Arc gas from three breaker poles leaves through lids on top of the housing, and a hood must lead it out at the sides and rear, separately for each pole and away from the operator in front. The housing's top is 320 mm wide and 155 mm deep, the lids are 92 mm wide at 95 mm pitch and 20 mm high, and M5 threads lie 10 mm below the top in its front and rear faces at ±110 mm. The hood also carries a block of 47 control terminals on a flat face 49 mm ahead of the housing, with M5 screws 70 mm above its top at ±132.5 mm and M3 screws 52 mm above at ±130 mm; their wires rise from below, behind a front cover that ends 19 mm above the housing's top; the cover's roof reaches back to 5 mm ahead of the housing, with a notch for the wires that is 249 mm wide and, over its last 10 mm, 307 mm; above that top 133 mm are free, and 20,000 are needed a year.

Hot gas on one side and control wiring on the other ask for a flame-retardant insulator that can be moulded with inner walls: polycarbonate V0, injection moulded with 2.5 mm outer walls.

A closed bulkhead, 2.3 mm thick at its foot, stands just ahead of the housing and keeps gas from wires and operator. Behind it two partitions, 1.8 mm thick at the foot, drop into the 3 mm gaps between the lids and give each pole its own room. The vents are 8 mm wide. An outer pole has 20 in its side wall and 6 in the rear; the middle pole has only the rear wall, so it gets two rows there, 12 in all.

Four tabs 18 mm wide reach down to the M5 threads. The front wall ends 23 mm above the housing's top, 4 mm clear of the cover, which leaves the way for the wires open. A comb with 32 slots stands ahead of the bulkhead. It reaches 11 mm down into the 307 mm wide part of the notch in the cover's roof, 0.7 mm clear of that part's front edge and 0.9 mm of its flanks.

CAD program (build123d, mm):

```python
"""Hood. x = 0 is its middle, y runs rearward and z up; the housing's front lies at y = 135, its rear at y = 290 and its top at z = 317."""

from build123d import *

def both(*spots):
    """Each spot on the left and on the right."""
    return [(hand * x, *rest) for x, *rest in spots for hand in (-1, 1)]


def row(count, pitch, middle=0):
    return [middle + (k - (count - 1) / 2) * pitch for k in range(count)]


HANDS = (-1, 1)
DRAFT, DEEP_DRAFT = 0.5, 1
CLEAR = {3: 3.4, 4: 4.5, 5: 5.5, 6: 6.6, 8: 9, 12: 13}
HOOD_HALF, HOOD_Y, HOOD_TOP, HOOD_BROW, HOOD_WALL = 162, (85.25, 292.9), 406, 340, 2.5
HOOD_FACE = 86
HOOD_FOOT, HOOD_TAB, BULKHEAD, WIRE_WAY_Z, TIE_Z = 299, 18, (132.8, 134.8), 325, 344.5
VENT_ROWS, VENT_WIDTH, VENT_PITCH = ((327.5, 358), (367.5, 397)), 8, 14.8
SIDE_VENTS = row(10, VENT_PITCH, 207.5)
REAR_VENTS, PARTITION_T = 6, 1.5  # to each pole
COMB_Y, COMB_T, COMB_SLOTS, COMB_SLOT = 121, 1.2, 32, (5, 30)
HOOD_SCREWS = both((110, 307))
WAY_PITCH = 10
STRIP_Z = (366, 389, 402)
STRIP_EAR = (141, 378, 399)
STRIP_SCREWS, SHROUD_SCREWS = both((132.5, 387)), both((130, 369))
SHROUD_HALF = 137.5
POLES = row(3, 95)
HOUSING_Z = (12, 317)
HOOD_TIES = row(9, 25)


def across(x, way=1):
    return Plane(origin=(x, 0, 0), x_dir=(0, 1, 0), z_dir=(way, 0, 0))


def facing(y, way=1):
    return Plane(origin=(0, y, 0), x_dir=(1, 0, 0), z_dir=(0, way, 0))


def level(z=0, way=1):
    return Plane(origin=(0, 0, z), x_dir=(1, 0, 0), z_dir=(0, 0, way))


def rects(plane, *spans, r=0):
    """Rectangles, each (from, to, from, to)."""
    with BuildSketch(plane) as sketch:
        for u0, u1, v0, v1 in spans:
            with Locations(((u0 + u1) / 2, sum(plane.y_dir) * (v0 + v1) / 2)):
                if r:
                    RectangleRounded(abs(u1 - u0), abs(v1 - v0), r)
                else:
                    Rectangle(abs(u1 - u0), abs(v1 - v0))
    return sketch.sketch


def discs(plane, d, *centres):
    with BuildSketch(plane) as sketch:
        with Locations(*[(u, sum(plane.y_dir) * v) for u, v in centres or [(0, 0)]]):
            Circle(d / 2)
    return sketch.sketch


def drafted(sketch, depth, angle=DRAFT):
    """The sketch's faces extruded with draft, narrowing as they go."""
    planes = [Plane(face) for face in sketch.faces()]
    return [plane.location * Solid.extrude_taper(plane.location.inverse() * face, (0, 0, depth), angle) for plane, face in zip(planes, sketch.faces())]


def about(u, v, wide, high):
    return (u - wide / 2, u + wide / 2, v - high / 2, v + high / 2)


def grown(span, by):
    return (span[0] - by, span[1] + by, span[2] - by, span[3] + by)


wall, foot, rim, tab = HOOD_WALL, level(HOOD_FOOT), HOUSING_Z[1], HOOD_SCREWS[1][0]
plan, eaves, beyond = (-HOOD_HALF, HOOD_HALF, *HOOD_Y), HOOD_TOP - wall, HOOD_HALF + 5
with BuildPart() as rooms:  # terminal room, wire way behind the comb, and a gas room for each pole behind a closed bulkhead
    add(drafted(rects(foot, grown(plan, -wall), r=3), eaves - HOOD_FOOT, DEEP_DRAFT))
    add(drafted(rects(foot, (-beyond, beyond, COMB_Y, COMB_Y + COMB_T), (-beyond, beyond, *BULKHEAD)), HOOD_TOP - HOOD_FOOT, -DRAFT), mode=Mode.SUBTRACT)
    add(drafted(rects(foot, *[(*row(2, PARTITION_T, x), sum(BULKHEAD) / 2, HOOD_Y[1]) for x in row(2, POLES[2])]), HOOD_TOP - HOOD_FOOT, -DRAFT), mode=Mode.SUBTRACT)
    fillet([edge for edge in rooms.edges().filter_by_position(Axis.Z, HOOD_FOOT + 1, eaves - 1) if abs(edge.center().X) < POLES[2] or abs(edge.center().Y - COMB_Y) < 20], wall / 2)
    fillet(rooms.edges().group_by(Axis.Z)[-1], 0.7)
with BuildPart() as hood:
    add(drafted(rects(foot, plan, r=4.5), HOOD_TOP - HOOD_FOOT, DEEP_DRAFT))
    fillet(hood.faces().sort_by(Axis.Z)[-1].edges(), 2)
    add(rooms.part, mode=Mode.SUBTRACT)
    way = BULKHEAD[0] - 0.5
    extrude(rects(across(0), (0, COMB_Y - 0.5, HOOD_FOOT, HOOD_BROW), (0, way, HOOD_FOOT, WIRE_WAY_Z)), beyond, both=True, mode=Mode.SUBTRACT)
    add(drafted(rects(level(rim), *[about(x, COMB_Y, COMB_SLOT[0], 6) for x in row(COMB_SLOTS, WAY_PITCH)]), COMB_SLOT[1]), mode=Mode.SUBTRACT)
    # four tabs reach down over the housing
    inner, outer = row(2, HOOD_TAB, tab)
    add(drafted(rects(foot, *[(*gap, 0, HOOD_Y[1] + 5) for gap in ((-beyond, -outer), (-inner, inner), (outer, beyond))]), rim - HOOD_FOOT), mode=Mode.SUBTRACT)
    extrude(discs(facing(COMB_Y), CLEAR[5], *HOOD_SCREWS), HOOD_Y[1], mode=Mode.SUBTRACT)
    for hand in HANDS:
        vents = [(*row(2, VENT_WIDTH, y), *z) for y in SIDE_VENTS for z in VENT_ROWS]
        extrude(rects(across(hand * HOOD_HALF, -hand), (0, way, HOOD_FOOT, HOOD_BROW), *vents), 2 * wall, mode=Mode.SUBTRACT)
    vents = [(*row(2, VENT_WIDTH, u), *z) for x in POLES for u in row(REAR_VENTS, VENT_PITCH, x) for z in (VENT_ROWS[1:] if x else VENT_ROWS)]
    extrude(rects(facing(HOOD_Y[1], -1), *vents), 2 * wall, mode=Mode.SUBTRACT)
    # square seat of the secondary block
    extrude(rects(facing(HOOD_FACE), (-SHROUD_HALF, SHROUD_HALF, HOOD_BROW, STRIP_EAR[2])), 1.5)
    extrude(rects(facing(HOOD_FACE, -1), (-SHROUD_HALF - 0.5, SHROUD_HALF + 0.5, HOOD_BROW, STRIP_Z[2])), 1, mode=Mode.SUBTRACT)
    extrude(discs(facing(HOOD_Y[0]), CLEAR[5], *STRIP_SCREWS), 2 * wall, mode=Mode.SUBTRACT)
    extrude(discs(facing(HOOD_Y[0]), CLEAR[3], *SHROUD_SCREWS, *[(x, TIE_Z) for x in HOOD_TIES]), 2 * wall, mode=Mode.SUBTRACT)

result = hood.part
```
